- Holds 250 g of loose silica gel (about 0.7 kg a litre) at the bottom of a drying cabinet, spread out so that air reaches it.
- It lies loose on a flat deck. Datum: the deck's surface and the cabinet's centreline.
- Screw bosses 9.5 mm high stand on the deck and leave 254 mm between them. Front to back there are 330 mm.
- The lowest shelf's ribs are 64 mm above the deck.
- The user lifts the full tray over a sill 8.5 mm high and draws it out level through an opening 269 mm wide, by hand and without spilling.
- The gel is dried elsewhere, in other dishes. The tray is washed in water and mild detergent.
- 5 to 40 °C. 3,000 a year.

Gel works through its surface, so the tray is wide and shallow: 195 mm square and 16 mm high. That passes between the bosses and over the sill with room for the hands.

Inside it is 183 mm square at the top and 166 mm at the bottom, 14.5 mm deep: about 0.44 litre, or 307 g. A charge of 250 g stays about 2.5 mm below the brim, so it can be carried without spilling.

PP takes washing and doesn't react with the gel. The load is only 3 N, so 1.5 mm sheet is enough, and thermoforming needs only a simple tool. The process sets the shape:
- sides that slope 30° from upright, to release from the tool;
- corners of 25 mm at the rim and 6 mm inside at the bottom, so that the sheet isn't drawn too thin;
- a rim 6 mm wide, flat over its outer 4 mm, on which the tray is trimmed and by which it is held.

CAD program (CadQuery, mm):

```python
"""Tray."""

import cadquery as cq

TRAY = 195
TRAY_H = 16
TRAY_R = 25
TRAY_RIM = 6
TRAY_T = 1.5
TRAY_SLOPE = 30
TRAY_HEEL = 6


def level(z):
    return cq.Workplane("XY", origin=(0, 0, z))


def rounded_square(size, radius):
    return cq.Sketch().rect(size, size).vertices().fillet(radius)


top = TRAY - 2 * TRAY_RIM

hollow = (
    level(TRAY_H)
    .placeSketch(rounded_square(top, TRAY_R - TRAY_RIM))
    .extrude(TRAY_T - TRAY_H, taper=TRAY_SLOPE)
    .faces("<Z")
    .edges()
    .fillet(TRAY_HEEL)
)

rim = (
    level(TRAY_H)
    .placeSketch(rounded_square(TRAY, TRAY_R))
    .extrude(-TRAY_T)
)

tray = (
    level(TRAY_H - TRAY_T)
    .placeSketch(rounded_square(top + 2, TRAY_R - TRAY_RIM + 1))
    .extrude(TRAY_T - TRAY_H, taper=TRAY_SLOPE)
    .faces("<Z")
    .edges()
    .fillet(TRAY_HEEL + TRAY_T)
    .union(rim)
    .cut(hollow)
)

# inner edge of the rim
reach = top / 2 + 1
tray = tray.edges(
    cq.selectors.BoxSelector(
        (-reach, -reach, TRAY_H - 1), (reach, reach, TRAY_H + 1), boundingbox=True
    )
).fillet(2 * TRAY_T)

result = tray
```
